A robot's fingertip, which curls by itself as the finger bends because a link pushes it round. One design serves eight fingers.

Measured from its joint with the finger's first bone:
- Joint: a 3 mm pin, fixed in a fork with a 10.2 mm gap. The fork's cheeks end at a 5.4 mm radius, and its floor lies at 10.2 mm radius.
- Link: 3 mm thick, on a 2 × 8 mm pin placed 5 mm toward the back of the hand and 4.2 mm toward the knuckle. It pushes with up to 100 N.
- The tip should reach about 40 mm beyond the joint and meet small parts with its inner side; about 9 N there.
- It curls up to 80° against the first bone. Neighbouring fingers are 18.5 mm apart.
- 160 a year.

A rounded fingertip with a slotted tongue is awkward to machine and easy to print, so it is solid PA12 from powder, with reamed pin holes.

The tongue is 9.8 mm wide, 0.2 mm clear of the fork on each side. The eye for the link's pin reaches 9.3 mm from the joint, just inside the fork's floor. A 3.4 mm slot lets the link in and ends 7.5 mm beyond the joint. The full width begins at 6.5 mm, which clears the cheeks by 1.1 mm while the finger is straight. At 80° of curl its palm-side edge comes within 0.55 mm of the cheeks' flanks, which run on straight from their rounding. A full width from 6 mm would leave only 0.04 mm there, and printed parts vary by more than that.

From there the body tapers from about 16 mm to 6 mm at its end, 40 mm out, and leans toward the palm, so the pad meets a part before the nail side does.

The joint's hole is 3.2 mm and turns on its pin. The link's hole is 0.03 mm tight, so its pin stays put. That pin presses with 100 N / (2 × 4.6 mm) = 11 MPa. Bare nylon is slippery; a rubber pad may prove necessary.

CAD program (FreeCAD, mm):

```python
"""Distal phalanx. The origin is the finger's knuckle: the joint with the first bone lies at z = -41, and the tip points down.

x runs along the pins, y toward the back of the hand.
"""

import math
import FreeCAD as App
import Part
from FreeCAD import Vector

DRIVEN = 0.03  # the link's pin is this much over its hole
X = Vector(1, 0, 0)
FAR = 400


def belt(*circles):
    """A face at x = -FAR inside a belt that runs anticlockwise round circles (y, z, radius)."""
    runs = []
    for (u0, v0, r0), (u1, v1, r1) in zip(circles, circles[1:] + circles[:1]):
        runs.append(math.atan2(v1 - v0, u1 - u0) - math.acos((r0 - r1) / math.hypot(u1 - u0, v1 - v0)))

    def on(c, a):
        return Vector(-FAR, c[0] + c[2] * math.cos(a), c[1] + c[2] * math.sin(a))

    edges = []
    for k, c in enumerate(circles):
        a, b = runs[k - 1], runs[k]
        sweep = (b - a) % math.tau
        if c[2]:
            edges.append(Part.Arc(on(c, a), on(c, a + sweep / 2), on(c, b)).toShape())
        edges.append(Part.LineSegment(on(c, b), on(circles[(k + 1) % len(circles)], b)).toShape())
    return Part.Face(Part.Wire(edges))


def oval(z, half, front, back, full):
    """Poles of a closed spline round an oval row, from the back."""
    want = []
    for k in range(16):
        c, s = math.cos(math.pi / 2 + k * math.pi / 8), math.sin(math.pi / 2 + k * math.pi / 8)
        r = (abs(c) ** full + abs(s) ** full) ** (-1 / full)
        want.append(Vector(half * r * c, (front + back) / 2 + (back - front) / 2 * r * s, z))
    poles = want
    for _ in range(8):
        poles = [p + w - (poles[k - 1] + p * 4 + poles[(k + 1) % 16]) * (1 / 6) for k, (p, w) in enumerate(zip(poles, want))]
    return poles


def evened(rings, step):
    """Rings at even steps, on curves through the given ones that never overshoot them."""
    flat = [[v for p in ring for v in (p.x, p.y, p.z)] for ring in rings]
    spans = [sum((q - p).Length for p, q in zip(a, b)) / len(a) for a, b in zip(rings, rings[1:])]
    rates = [[(v - u) / h for u, v in zip(a, b)] for a, b, h in zip(flat, flat[1:], spans)]
    slopes = [rates[0]]
    for a, b in zip(rates, rates[1:]):
        slopes.append([2 * p * q / (p + q) if p * q > 0 else 0 for p, q in zip(a, b)])
    slopes.append(rates[-1])
    starts = [sum(spans[:k]) for k in range(len(spans) + 1)]
    count, out = max(round(sum(spans) / step), 6), []
    for i in range(count + 1):
        s = starts[-1] * i / count
        k = max(j for j in range(len(spans)) if starts[j] <= s)
        t, h = (s - starts[k]) / spans[k], spans[k]
        row = [(1 + 2 * t) * (1 - t) ** 2 * a + t * (1 - t) ** 2 * h * p + t * t * (3 - 2 * t) * b + t * t * (t - 1) * h * q for a, b, p, q in zip(flat[k], flat[k + 1], slopes[k], slopes[k + 1])]
        out.append([Vector(*row[j:j + 3]) for j in range(0, len(row), 3)])
    return out


def skin(rows, step):
    """The solid through the rows."""
    wires = []
    for ring in evened([oval(*r) for r in rows], step):
        n = len(ring)
        curve = Part.BSplineCurve()
        curve.buildFromPolesMultsKnots(ring, [1] * (n + 1), [float(k) for k in range(n + 1)], True, 3)
        wires.append(Part.Wire([curve.toShape()]))
    return Part.makeLoft(wires, True, False, False, 8)


SLOT_W = 3.4
PHALANX = 41
LINK_TO = (5, 4.2 - PHALANX)
DISTAL = [(-81, 3, -12, -7, 2.2), (-78, 5.6, -14, -3.5, 2.4), (-70, 7, -13, 0, 2.6), (-58, 7.8, -10, 4, 3), (-46, 8.2, -7, 7.5, 3.2), (-33, 8.2, -7, 8.5, 3.6)]
PIN_TIGHT, PIN_FREE = -DRIVEN, 0.2  # each pin's knurl stands 0.1 prouder, and isn't drawn


def pin_hole(at, d):
    return Part.makeCylinder(d / 2, 2 * FAR, Vector(-FAR, *at), X)


finger = skin(DISTAL, step=7)
side = belt((0, -PHALANX, 4.2), (-2.5, -PHALANX - 7, 0), (-16, -PHALANX - 17, 0), (-16, -90, 0), (10, -90, 0), (10, -PHALANX, 0), (*LINK_TO, 2.8))
finger = finger.common(side.extrude(X * (2 * FAR)))
for x in (-4.9 - FAR, 4.9):
    finger = finger.cut(Part.makeBox(FAR, 40, PHALANX + 6.5, Vector(x, -20, -PHALANX - 6.5)))  # clears the fork's flanks at 80° of curl
finger = finger.cut(Part.makeBox(SLOT_W, 40, PHALANX + 7.5, Vector(-SLOT_W / 2, -20, -PHALANX - 7.5)))
finger = finger.cut(pin_hole((0, -PHALANX), 3 + PIN_FREE))
finger = finger.cut(pin_hole(LINK_TO, 2 + PIN_TIGHT))

result = finger
Part.show(result)
```
